At the head of a robot's lifting column, a toothed belt turns round an idler, and this block holds the idler's pin and sets the tension. Measured from the column's milled seat (depth forward) and the pin's axis (height), on the column's centre line: the pin is 14 mm thick, pressed in over 30 mm, and the belt's middle runs 52 mm ahead of the seat. The pulley's rear side is at 39.5 mm. Each of the two strands pulls down with 1,200 N. The seat is 59.5 mm wide between shoulders. Two M6 clamping screws come through slots in the column, 22 mm out on each side and 18 mm above the axis. A fixed block lies 15 mm below the axis and may be pushed against; a cap closes the column 34 mm above it. The tension must be set with a key from above, over 4 mm each way. 400 a year.

Setting and holding are kept apart: two M6 jack screws push the block up from the fixed one below, then two screws clamp it to the seat. The clamps alone would have to be tightened while somebody holds 2,400 N.

The block is milled from 6061 bar, 58.4 mm wide, so it slides between the shoulders with about 1 mm to spare. It is 37 mm deep, which leaves 2.5 mm to the pulley, and 38 mm high. The jack threads stand 13 mm out, with 3 mm of metal to the pin's bore. Above them a 5 mm hole runs to the top for the key. The jack screws are 20 mm long and their threads go 22 mm deep, so the screws wind right in and the block comes down the full 4 mm from its middle place. In threads 18 mm deep the screws would still stand 2 mm out, and the block would come down only 2 mm.

The belt pulls 42 mm ahead of the jacks, so the block wants to tip forward about its lower rear edge: 2,400 x 42 = 101 Nm. The clamping screws sit 29 mm above that edge and take 101 / 0.029 / 2 = 1.7 kN each. Threads 14 mm deep carry that in aluminium. The bore is reamed for the press fit.

The model, in CadQuery:

```python
"""Idler block. The front is -y; the column's seat lies at y = 416, and the pin's axis at z = 938."""

import cadquery as cq

LEAD = 0.5  # lead-in chamfers
SEAT_Y = 416
GUIDE_X = 22
GUIDE_W = 15
SEAT_X = (-GUIDE_X - GUIDE_W / 2 - 0.5, GUIDE_X + GUIDE_W / 2)  # the shoulders of the column's seat
IDLER_Z = 938
TENSION_TRAVEL = 4
HEAD_X, HEAD_Y = SEAT_X[1] - 0.3, 379  # the stop block is the fixed one below; both blocks lie between the seat's shoulders
IDLER_BLOCK_H, IDLER_SCREW_Z, STOP_BLOCK_H, JACK_X, JACK_Y, JACK_L = 38, 956, 16, 13, 406, 20
IDLER_SEAT_D = 14
BUFFER_L = 15
FORK_Z, FORK_LOW, STROKE = 480, 298, 600  # the lift's travel sets the height of the fixed block
OVERTRAVEL = 5
LIFT_RANGE = (FORK_LOW - FORK_Z, FORK_LOW + STROKE - FORK_Z)
LIFT_STOPS = (LIFT_RANGE[0] - OVERTRAVEL, LIFT_RANGE[1] + OVERTRAVEL)
CARRIAGE_H = 180
CARRIAGE_DROP = 11
CARRIAGE_Z = FORK_Z - CARRIAGE_DROP - CARRIAGE_H / 2
STOP_BLOCK_Z = CARRIAGE_Z + LIFT_STOPS[1] + CARRIAGE_H / 2 + BUFFER_L
IDLER_BLOCK_Z = STOP_BLOCK_Z + STOP_BLOCK_H + TENSION_TRAVEL
PITCH = {3: 0.5, 4: 0.7, 5: 0.8, 6: 1.0, 8: 1.25}
SIDES = (-1, 1)


def tapped(x, y, z, m, depth):
    """Blind threads, with the tap drill three pitches deeper."""
    core, deep = m - PITCH[m], depth + 3 * PITCH[m]
    return (
        cq.Workplane("XY", origin=(x, y, z))
        .polyline([(0, 0), (m / 2, 0), (m / 2, -depth), (core / 2, -depth), (core / 2, -deep), (0, -deep - 0.3 * core)])
        .close()
        .revolve(360, (0, 0, 0), (0, 1, 0))
    )


part = (
    cq.Workplane("XZ", origin=(0, SEAT_Y, IDLER_BLOCK_Z + IDLER_BLOCK_H / 2))
    .rect(2 * HEAD_X, IDLER_BLOCK_H)
    .extrude(SEAT_Y - HEAD_Y)
    .edges("|Y")
    .fillet(3)
)

part = part.copyWorkplane(cq.Workplane("XZ", origin=(0, HEAD_Y, IDLER_Z))).cskHole(
    IDLER_SEAT_D, IDLER_SEAT_D + 2 * LEAD, 90
)

for s in SIDES:
    part = part.cut(tapped(s * GUIDE_X, SEAT_Y, IDLER_SCREW_Z, 6, 14))

# the jack screws wind right in, and a key reaches them from above
part = (
    part.copyWorkplane(cq.Workplane("YX", origin=(0, JACK_Y, IDLER_BLOCK_Z)))
    .pushPoints([(0, s * JACK_X) for s in SIDES])
    .cboreHole(6 - PITCH[6], 6, JACK_L + 2)
)

result = part
```
